As the front end of a 15 kg servomotor, this part bolts to a gearbox and holds the rotor's locating bearing and oil seal. From the mounting face, rearward positive, the gearbox gives a 110 mm bore 4 deep, a 54.2 mm bore beyond it to -18, and four M8 threads on 130 at 45°; the bearing (62 x 17) sits at 0 to 17 and the seal (40 x 7) at -11 to -4. The motor body, 112 square with 19 mm corner recesses, starts at 29 with a 98 mm bore and is clamped by four M5 screws at (±49, ±30), with coil heads from 37 on. The pinion loads the bearing with 2.9 kN radially and 0.45 kN along the shaft at peak, the joints must keep out oil and hose water, and output is 1,200 a year.

Bearing, pilot and body spigot must share one axis, and the outside is a square growing out of a round flange. That suits a gravity die casting in A356 with its seats turned.

The flange is 160 mm across, cut to 140 at the sides, and 15 mm thick. The bearing goes in from the rear against the step down to the seal's 40 mm bore, and a retaining ring holds it the other way, so it takes thrust in both directions.

The neck tapers by 2° to the body's 112 mm section. A 7 mm spigot centres the body. O-rings in the nose and the spigot seal both joints.

Six cast pockets round the bearing hub save metal and even out the walls. They leave about 7 mm of floor and ribs between them that carry the bearing load outward. The M5 threads are 14 mm deep, nearly three diameters, because they are in aluminium.

The model, in build123d:

```python
"""Front shield. z runs rearward along the rotor's axis, and the mounting face is at z = 161."""

import functools
from math import cos, hypot, radians, sin, tan
from build123d import *

LEAD_IN = 0.5
EASY = 0.015
PITCH = {3: 0.5, 4: 0.7, 5: 0.8, 6: 1, 8: 1.25, 10: 1.5, 12: 1.75, 16: 2}
DIE_DRAFT = 2
BLEND = 2
DIE_STOCK = 1.5
COVER_X = 143
COVER_T = 18
MOTOR_X = COVER_X + COVER_T
MOTOR_PILOT = 110
MOTOR_PILOT_H = 3.5
MOTOR_CIRCLE = 130
NOSE_D = 54
BORE_RINGS = {35: (37, 1.5, 1.6, 3.4), 52: (55, 2, 2.15, 4.7), 62: (65, 2, 2.15, 5.5), 80: (83.5, 2.5, 2.65, 7)}  # DIN 472: groove, thickness, groove width, band
SQUARE, NOTCH, NOTCH_R = 112, 19, 6
DISC_D, DISC_ACROSS, DISC_H, DISC_SEAT = 160, 140, 15, 14
DISC_BLEND, DISC_EDGE, DISC_CHAMFER = 25, 2, 1.5
BODY_X = 190
FRONT_BORE = 98  # the motor body's bore, which takes the spigot
SPIGOT_L, SPIGOT_PLAY, ROOM_D = 7, 0.03, 91
FRONT_GROOVE = (95, 2.65)
TIE_AT = (49, 30)
TIE_GRIP = 12
TIE_SCREWS = [(a * TIE_AT[0], b * TIE_AT[1]) for a in (-1, 1) for b in (-1, 1)]
NOSE_X = 149
FRONT_BEARING_X = 161
SHIELD_FLOOR_X = 183
SHIELD_POCKET = 20
INPUT_SEAL = (24, 40, 7)
FRONT_BEARING = (25, 62, 17, 36.6)
FRONT_RING_X = FRONT_BEARING_X + FRONT_BEARING[2]


def flat(points, plane=Plane.XY, radius=0):
    """A polygon on a plane, with rounded corners if a radius is given."""
    with BuildSketch(plane) as sketch:
        with BuildLine():
            Polyline(*points, close=True)
        make_face()
        if radius:
            fillet(sketch.vertices(), radius)
    return sketch.sketch


def half_section(points):
    """(radius, z) points as the sketch of a turned shape."""
    return flat(points, Plane.XZ)


def stepped(start, steps, edge=LEAD_IN, inside=False):
    """(radius, z) along a shaft or bore of (diameter, end) steps, with every proud edge chamfered."""
    way, points = -1 if inside else 1, []
    radii = [d / 2 for d, _ in steps]
    for k, (r, z0, z1) in enumerate(zip(radii, [start] + [z for _, z in steps], [z for _, z in steps])):
        first = edge if k == 0 else min(edge, max(way * (r - radii[k - 1]), 0))
        last = edge if k == len(steps) - 1 else min(edge, max(way * (r - radii[k + 1]), 0))
        points += [(r - way * first, z0), (r, z0 + first)] if first else [(r, z0)]
        points += [(r, z1 - last), (r - way * last, z1)] if last else [(r, z1)]
    return [p for p, q in zip(points, [None] + points) if q is None or hypot(p[0] - q[0], p[1] - q[1]) > 1e-6]


def on_axis(points):
    return [(0, points[0][1]), *points, (0, points[-1][1])]


def ring_section(bore, outside, z0, z1):
    return half_section([(bore / 2, z0), (outside / 2, z0), (outside / 2, z1), (bore / 2, z1)])


def circle_of(diameter, count=4, first=0):
    return [(diameter / 2 * cos(radians(first + 360 * k / count)), diameter / 2 * sin(radians(first + 360 * k / count))) for k in range(count)]


def drill_depth(d, depth):
    """Full-diameter depth of the tap drill under a thread of that depth."""
    return depth + 2 * PITCH[d] + 0.5


@functools.cache
def tapped(d, depth, point=True):
    """A blind tapped hole that runs from the origin toward -z."""
    core, deep = round(d - PITCH[d] + 0.001, 1) / 2, drill_depth(d, depth) if point else depth + 1.6 * PITCH[d]
    with BuildPart() as hole:
        revolve(half_section([(0, 0), (d / 2, 0), (d / 2, -depth), (core, -depth), (core, -deep), (0, -deep - 0.6 * core * point)]), Axis.Z)
    return hole.part


def bore_groove(bore, z, way=1):
    """Groove for a retaining ring whose loaded flank is at z; it widens along way."""
    groove, _, width, _ = BORE_RINGS[bore]
    return ring_section(bore - 2, groove, z, z + way * width)


MOTOR_SCREWS = circle_of(MOTOR_CIRCLE, first=45)


def notched_square(z, radius=NOTCH_R, grow=0):
    """The motor's section: a square with recessed corners."""
    with BuildSketch(Plane.XY.offset(z)) as sketch:
        Rectangle(SQUARE + 2 * grow, SQUARE + 2 * grow)
        with GridLocations(SQUARE, SQUARE, 2, 2):
            RectangleRounded(2 * NOTCH, 2 * NOTCH, radius, mode=Mode.SUBTRACT)
    return sketch.sketch


def shield_neck(stock=0):
    """The square neck of the front shield, as cast."""
    top, foot = BODY_X + stock, MOTOR_X + DISC_H
    with BuildPart() as part:
        with BuildSketch(Plane.XY.offset(foot)) as base:
            add(notched_square(0, NOTCH_R + 2))
            fillet(base.vertices().filter_by(lambda v: max(abs(v.X), abs(v.Y)) > SQUARE / 2 - 1), 1)
            offset(amount=(BODY_X - foot) * tan(radians(DIE_DRAFT)))
        extrude(amount=top - foot, taper=DIE_DRAFT)
        with Locations((0, 0, foot)):
            Box(DISC_ACROSS - 2, DISC_ACROSS - 2, 2, align=(Align.CENTER, Align.CENTER, Align.MAX))
        fillet(part.faces().filter_by(Plane.XY).sort_by(Axis.Z)[1].inner_wires()[0].edges(), BLEND)
        split(bisect_by=Plane.XY.offset(foot))
    return part.part


FRONT_SPIGOT_D = FRONT_BORE - SPIGOT_PLAY
PILOT_X = MOTOR_X - MOTOR_PILOT_H
NOSE_GROOVE = (51, 151.5, 2.65)  # root, start, width for an O-ring 51 x 2
SHIELD_FRONT = [*stepped(NOSE_X, [(NOSE_D, PILOT_X), (MOTOR_PILOT, MOTOR_X)])[:-2], (MOTOR_PILOT / 2, MOTOR_X),
                (DISC_D / 2 - DISC_CHAMFER, MOTOR_X), (DISC_D / 2, MOTOR_X + DISC_CHAMFER), (DISC_D / 2, MOTOR_X + DISC_H)]
SHIELD_SPIGOT = [(FRONT_SPIGOT_D / 2, BODY_X), *stepped(BODY_X, [(FRONT_SPIGOT_D, BODY_X + SPIGOT_L)])[2:]]
SHIELD_INSIDE = stepped(NOSE_X, [(INPUT_SEAL[1] + EASY, FRONT_BEARING_X), (FRONT_BEARING[1] + EASY, SHIELD_FLOOR_X), (ROOM_D, BODY_X + SPIGOT_L)], inside=True)
FRONT_GROOVE_X = BODY_X + 2


def shield_pockets():
    """Six cast pockets round the bearing's hub, with ribs between them."""
    with BuildPart() as part:
        with BuildSketch(Plane.XY.offset(SHIELD_FLOOR_X + DIE_STOCK)) as top:
            Circle(ROOM_D / 2 - 2.5)
            Circle(FRONT_BEARING[1] / 2 + 5, mode=Mode.SUBTRACT)
            with PolarLocations(ROOM_D / 2, 6):
                Rectangle(ROOM_D / 2, 4, mode=Mode.SUBTRACT)
            fillet(top.vertices(), 3)
        extrude(amount=-SHIELD_POCKET, taper=3)
        fillet(part.edges().group_by(Axis.Z)[0], 1.5)
    return part.part


def shield_outline():
    """The round flange, cut flat at both sides and blended into the flats."""
    with BuildSketch() as sketch:
        Circle(DISC_D / 2)
        Rectangle(DISC_ACROSS, 2 * DISC_D, mode=Mode.INTERSECT)
        fillet(sketch.vertices(), DISC_BLEND)
    return sketch.sketch


with BuildPart() as part:
    extrude(Pos(0, 0, NOSE_X) * shield_outline(), amount=MOTOR_X + DISC_H - NOSE_X, dir=(0, 0, 1))
    fillet(part.edges().group_by(Axis.Z)[-1], DISC_EDGE)
    revolve(half_section(on_axis(SHIELD_FRONT)), Axis.Z, mode=Mode.INTERSECT)
    add(shield_neck())
    revolve(half_section(on_axis(SHIELD_SPIGOT)), Axis.Z)
    revolve(half_section(on_axis(SHIELD_INSIDE)), Axis.Z, mode=Mode.SUBTRACT)
    add(shield_pockets(), mode=Mode.SUBTRACT)
    revolve(bore_groove(FRONT_BEARING[1], FRONT_RING_X + BORE_RINGS[FRONT_BEARING[1]][1], -1), Axis.Z, mode=Mode.SUBTRACT)
    revolve(ring_section(NOSE_GROOVE[0], NOSE_D + 1, NOSE_GROOVE[1], NOSE_GROOVE[1] + NOSE_GROOVE[2]), Axis.Z, mode=Mode.SUBTRACT)
    revolve(ring_section(FRONT_GROOVE[0], FRONT_BORE + 1, FRONT_GROOVE_X, FRONT_GROOVE_X + FRONT_GROOVE[1]), Axis.Z, mode=Mode.SUBTRACT)
    with Locations((0, 0, MOTOR_X + DISC_H)), Locations(*MOTOR_SCREWS):
        CounterBoreHole(4.5, 7.5, DISC_H - DISC_SEAT)
    with Locations((0, 0, BODY_X)), Locations(*TIE_SCREWS):
        add(tapped(5, TIE_GRIP + 2), mode=Mode.SUBTRACT)

result = part.part
```
